We need two identical side plates for a combat robot's lifting arm. Datum: pivot axis, arm down, x forward, z up, in mm.

The arm's skin lies on their upper edge: level at z 83.2 to x 399.3, then down at 44°; d runs down this slope. Six cross ties, 6.35 thick with 20 wide ends, lie under it at x 30/104/160/365 and d 35.3/168.3. The front skin has 30.4 × 6.75 slots at d 70.3/135.3, to take rams.

A hub offers a 36 neck and four M10 threads at radius 29, on the axes. A fixed motor reaches z 37 from x 207 to 314; another, of radius 53.5, has its axis at x -104.3, z -16.5; a rail fills the slope beyond d 201.7.

A 15.9 bar, radius 50 and 50° above forward, pins the arm at 0° and 60° lift. A 22 bush, radius 78 and 25° above forward, stops it at 62°. The pair lifts 55 kg, 615 ahead.

The front motor decides the depth: a 43 mm beam under the skin passes 3 mm above it. The rear edge slants, and so clears the rear motor by 4.7 mm at 62°. I cut the plate by laser from 6.35 mm wear steel of 450 HB, which resists dents where rivals strike and can be welded to the ties with preheat.

A curved bay lets the stop bush pass as the arm rises and ends in a hook that meets it at 62°. Above the bay the beam is 37 mm deep. There, half of 540 N at 544 mm gives 147 N m, and 6M/bh² is about 101 MPa; the slim nose sees about 100 MPa, both far below yield.

Two 30 mm tabs enter the front skin's slots and take a ram in shear. Six notches locate the ties for welding. Round the pivot are a 36.3 mm bore and four 10.5 mm holes. Two 17 mm holes, 60° apart, take the locking bar. The tip ends 9 mm short of the rail.

The model, in FreeCAD:

```python
"""Arm cheek. A bay under the beam clears the stop bush, and ends in the hook that meets it.

Drawn in the robot's place: X runs aft from the front of its baseplate, Y up from the floor, and Z through the plate.
The pivot is at X 570, Y 113.8.
"""

import math
import FreeCAD as App
import Part
from FreeCAD import Vector


def polar(radius, angle):
    return radius * math.cos(math.radians(angle)), radius * math.sin(math.radians(angle))


def tan(angle):
    return math.tan(math.radians(angle))


PLATE = 6.35  # quarter-inch stock for 6 mm plate
PLAY = 0.2  # round a tab in its notch
CLEAR = {3: 3.2, 5: 5.5, 6: 6.6, 8: 9, 10: 10.5}  # clearance holes
TYRE_R = 127
AXLE_Z = TYRE_R
DECK = AXLE_Z - 90  # top face of the baseplate
BODY_H = 160
WEDGE = 44
NOSE_X = 5
ROOF_Z = DECK + BODY_H
CEILING = ROOF_Z - PLATE
KNUCKLE_X = NOSE_X + BODY_H / tan(WEDGE)
PIVOT_X, PIVOT_Z, LIFT_RANGE, LIFT_STOP = 570, (DECK + CEILING) / 2, 60, 62
CHEEK_TIP = 38
CHEEK_TIP_H = 20
CHEEK_H = 43
CHEEK_END = PIVOT_X - 4
CHEEK_BOSS_R = 40
CHEEK_BOSS = (-70, 30)
CHEEK_TABS, CHEEK_TAB = (95, 160), 30  # take a ram's shear off the front panel's screws
STOP_R, STOP_ANGLE, STOP_BUSH, STOP_GAP, HOOK_R, HOOK_END = 78, 155, (10, 22, 20), 2, 82, 229  # bush: bore, outside, length
TIE_TAB = 20
FRONT_TIES, TOP_TIES, TAIL_TIES = (62, 195), (205, 410), (466, 540)
LOCK_R = 50
LOCK_ANGLE = 130
LOCK_HOLE = 17
ARM_HUB_BOLT_R = 29
ARM_HUB_NECK_D = 36


def spaced(first, last, count):
    return [first + (last - first) * k / (count - 1) for k in range(count)]


def on_wedge(along, out=0):
    """X and height of a point so far up the slope and so far outside it."""
    (x, z), (nx, nz) = polar(along, WEDGE), polar(out, WEDGE + 90)
    return NOSE_X + x + nx, DECK + z + nz


def from_pivot(radius, angle):
    x, z = polar(radius, angle)
    return PIVOT_X + x, PIVOT_Z + z


def arc(*points):
    return Part.Arc(*[Vector(*p) for p in points]).toShape()


def block(length, point, angle=0):
    """A block two plates wide, centred on a point of the outline."""
    box = Part.makeBox(length, 2 * PLATE, PLATE, Vector(-length / 2, -PLATE, 0))
    box.rotate(Vector(0, 0, 0), Vector(0, 0, 1), angle)
    box.translate(Vector(*point))
    return box


def hole(radius, point):
    return Part.makeCylinder(radius, PLATE, Vector(*point))


STOP_X = from_pivot(STOP_R, STOP_ANGLE)[0]

boss = [from_pivot(CHEEK_BOSS_R, angle) for angle in spaced(*CHEEK_BOSS, 3)]
hook = [from_pivot(HOOK_R, angle) for angle in spaced(STOP_ANGLE, HOOK_END, 3)]
elbow = (KNUCKLE_X + CHEEK_H * tan(WEDGE / 2) + 4, ROOF_Z - CHEEK_H)

corners = [boss[-1], (CHEEK_END, ROOF_Z), (KNUCKLE_X, ROOF_Z), on_wedge(CHEEK_TIP), on_wedge(CHEEK_TIP, -CHEEK_TIP_H), elbow, (STOP_X, elbow[1]), hook[0]]
edges = Part.makePolygon([Vector(*p) for p in corners]).Edges
edges += [arc(*hook), Part.makeLine(Vector(*hook[-1]), Vector(*boss[0])), arc(*boss)]
part = Part.Face(Part.Wire(edges)).extrude(Vector(0, 0, PLATE))

elbow_mid = Vector(elbow[0], elbow[1], PLATE / 2)
part = part.makeFillet(40, [e for e in part.Edges if e.CenterOfMass.distanceToPoint(elbow_mid) < 0.01])

# bay for the stop bush
bay_end = STOP_ANGLE + LIFT_STOP - math.degrees(STOP_GAP / STOP_R)
bay_r = STOP_BUSH[1] / 2 + STOP_GAP
outer = [from_pivot(STOP_R + bay_r, angle) for angle in spaced(STOP_ANGLE, bay_end, 3)]
inner = [from_pivot(STOP_R - bay_r, angle) for angle in spaced(bay_end, STOP_ANGLE, 3)]
(end_x, end_z), (end_dx, end_dz) = from_pivot(STOP_R, bay_end), polar(bay_r, bay_end + 90)
(start_x, start_z), (start_dx, start_dz) = from_pivot(STOP_R, STOP_ANGLE), polar(bay_r, STOP_ANGLE - 90)
bay = Part.Wire([
    arc(*outer),
    arc(outer[-1], (end_x + end_dx, end_z + end_dz), inner[0]),
    arc(*inner),
    arc(inner[-1], (start_x + start_dx, start_z + start_dz), outer[0]),
])
part = part.cut(Part.Face(bay).extrude(Vector(0, 0, PLATE)))

# tabs into the front panel
part = part.multiFuse([block(CHEEK_TAB, on_wedge(s), WEDGE) for s in CHEEK_TABS]).removeSplitter()

# notches for the ties
cuts = [block(TIE_TAB + 2 * PLAY, on_wedge(s), WEDGE) for s in FRONT_TIES]
cuts += [block(TIE_TAB + 2 * PLAY, (x, ROOF_Z)) for x in TOP_TIES + TAIL_TIES]

# lock, hub neck and hub bolts
cuts += [hole(LOCK_HOLE / 2, from_pivot(LOCK_R, LOCK_ANGLE + lift)) for lift in (0, LIFT_RANGE)]
cuts.append(hole(ARM_HUB_NECK_D / 2 + 0.15, (PIVOT_X, PIVOT_Z)))
cuts += [hole(CLEAR[10] / 2, from_pivot(ARM_HUB_BOLT_R, angle)) for angle in (0, 90, 180, 270)]

result = part.cut(cuts).removeSplitter()
Part.show(result)
```
